Each side of the robot's shoulder has an open pocket that needs a cover: belt and pulleys on the right, wires on the left. Take the shoulder axis as origin, x toward the motor, heights from the casting's rim.

- Rim: a lobe of R55 at the origin and one of R49 at x = 125.2, drawn in to a waist 74 mm wide at x = 74. The left side is its mirror image.
- M3 threads: (12.9, ±48.1) and (156.2, ±31.0).
- A foam gasket lies on the rim, 1.5 mm thick, and should be squeezed to 1 mm, no further.
- Pulleys turn up to 14.4 mm above the rim; the wires stay lower.
- Nothing may stand more than 30 mm above the rim, as robots work side by side.

Expect knocks from hands and some oil. Two per robot, 3,000 a year.

At 3,000 a year a mould pays, above all if one shape fits both sides. The rim is symmetrical about x, so I keep the whole cover symmetrical and one mould makes left and right. It is ABS, painted.

The wall is 2.5 mm and the cover 18 mm high. On a 1 mm gasket its inside is 16.5 mm above the rim, 2.1 clear of the pulleys, and its outside 19.

The side rises almost straight for 4 mm, with a little draft, then leans in by about 7 mm to the top, whose edge is rounded to R2.5. The lean lets the cover leave the mould easily and turns knocks aside.

The screws sit in scallops open to the outside, on a 3 mm floor, so their heads don't stand out. Round each hole a pad 5.6 mm across reaches down 1 mm to the casting. The screws clamp through these pads, and the foam can't be crushed.

CAD program (FreeCAD, mm):

```python
"""Shoulder cover. The origin is on the shoulder axis, x toward the motor; z = 0 is the cover's own rim, 1 mm above the casting's."""

import math
import FreeCAD as App
import Part
from FreeCAD import Vector

J2_HEIGHT = 320
J2_FORWARD = 100
SKIN = 2.5
GASKET_GAP = 1
SCREW_INSET = 5.2
SCALLOP_R = 3.4
SCALLOP_FLOOR = 3
LIMITER_R = 2.8
RIM_X = 70
COVER_X = 89
J2_LOBE, SHOULDER_LOBE, SHOULDER_WAIST = (-J2_FORWARD, J2_HEIGHT, 55), (11, 262, 49), (74, 37, 40)  # (y, z, r); waist: how far along, half width, radius
SHOULDER_SCREW_ANGLES = (75, 45)
SHOULDER_BEVEL = 7
FLARE = 6
BLEND = 1


def polar(r, angle):
    return r * math.cos(math.radians(angle)), r * math.sin(math.radians(angle))


def angle_to(a, b):
    return math.degrees(math.atan2(b[1] - a[1], b[0] - a[0]))


def arcs(circles, inset=0, z=0):
    """Start, middle and end of each arc of an outline that runs anticlockwise round circles (u, v, r); hollow arcs have a negative r."""
    normals = [angle_to(a, b) - math.degrees(math.acos((a[2] - b[2]) / math.dist(a[:2], b[:2])))
               for a, b in zip(circles, circles[1:] + circles[:1])]
    found = []
    for (u, v, r), enter, leave in zip(circles, normals[-1:] + normals, normals):
        sweep = (leave - enter) % 360 if r > 0 else -((enter - leave) % 360)
        found.append([Vector(u, v, z) + Vector(*polar(r - inset, enter + sweep * k / 2)) for k in range(3)])
    return found


def outline(circles, inset=0, z=0):
    bends = arcs(circles, inset, z)
    edges = []
    for a, b in zip(bends, bends[1:] + bends[:1]):
        edges.append(Part.Arc(*a).toShape())
        edges.append(Part.LineSegment(a[2], b[0]).toShape())
    return Part.Wire(edges)


def waisted(a, b, waist):
    """Two lobes joined by a hollow arc on each side."""
    along, half, r = waist
    way = (Vector(*b[:2]) - Vector(*a[:2])).normalize()
    right, left = (Vector(*a[:2]) + way * along + Vector(way.y, -way.x) * (side * (half + r)) for side in (1, -1))
    return [a, (right.x, right.y, -r), b, (left.x, left.y, -r)]


def slab(circles, levels, high=0):
    """A loft of one outline through levels (height, inset), its top edges rounded by high."""
    body = Part.makeLoft([outline(circles, inset, height) for height, inset in levels], True, True)
    if high:
        top = levels[-1][0]
        body = body.makeFillet(high, [e for e in body.Edges if e.CenterOfMass.z > top - 0.01])
    return body


def lobe_screws(a, b, angle_a, angle_b):
    """Four cover screws (y, z, way out), a pair on each lobe, at an angle from the line that joins the lobes."""
    line = angle_to(a, b)
    ways = [(a, line + angle_a), (a, line - angle_a), (b, line + angle_b), (b, line - angle_b)]
    return [(y + polar(r - SCREW_INSET, way)[0], z + polar(r - SCREW_INSET, way)[1], way) for (y, z, r), way in ways]


def scallop(x, y, way, flare, grow, floor):
    cutter = slab([(0, 0, SCALLOP_R + grow), (20, 0, SCALLOP_R + grow + flare)], [(floor, 0), (floor + 50, -1.8)])
    cutter.Placement = App.Placement(Vector(x, y, 0), App.Rotation(Vector(0, 0, 1), way))
    return cutter


def bevelled(circles, bevel, inset, height=COVER_X - RIM_X - GASKET_GAP, lip=4):
    slope = bevel / (height - lip)
    return slab(circles, [(-int(bool(inset)), inset), (lip - inset * slope / 2, inset + 0.15), (height - inset, bevel + inset * (math.hypot(1, slope) - slope))], high=1 if inset else 2.5)


def touches(shape, point):
    """Whether a point lies on the surface of a solid."""
    return shape.Shells[0].distToShape(Part.Vertex(point))[0] < 0.01


def shell_outside(rim, screws):
    body = bevelled(rim, SHOULDER_BEVEL, 0)
    body = body.cut([scallop(*screw, FLARE, 0, SCALLOP_FLOOR) for screw in screws])
    return body.multiFuse([Part.makeCylinder(LIMITER_R, GASKET_GAP, Vector(x, y, -GASKET_GAP)) for x, y, _ in screws])


def shell_inside(rim, screws):
    """What the mould's core forms: the room and the screw holes."""
    room = bevelled(rim, SHOULDER_BEVEL, SKIN)
    scallops = [scallop(*screw, FLARE, SKIN - 0.7, -2) for screw in screws]
    inside = room.cut(scallops)
    # the edges where the scallops break through the room's surface
    edges = []
    for e in inside.Edges:
        middle = e.valueAt((e.FirstParameter + e.LastParameter) / 2)
        if touches(room, middle) and any(touches(s, middle) for s in scallops):
            edges.append(e)
    inside = inside.makeFillet(BLEND, edges)
    holes = [Part.makeCone(1.8, 1.7, SCALLOP_FLOOR + 1, Vector(x, y, -1)) for x, y, _ in screws]
    return [inside] + holes


lobes = (0, 0, J2_LOBE[2]), (math.dist(J2_LOBE[:2], SHOULDER_LOBE[:2]), 0, SHOULDER_LOBE[2])
rim = waisted(*lobes, SHOULDER_WAIST)
screws = lobe_screws(*lobes, *SHOULDER_SCREW_ANGLES)

cover = shell_outside(rim, screws).cut(shell_inside(rim, screws))

result = cover
Part.show(result)
```
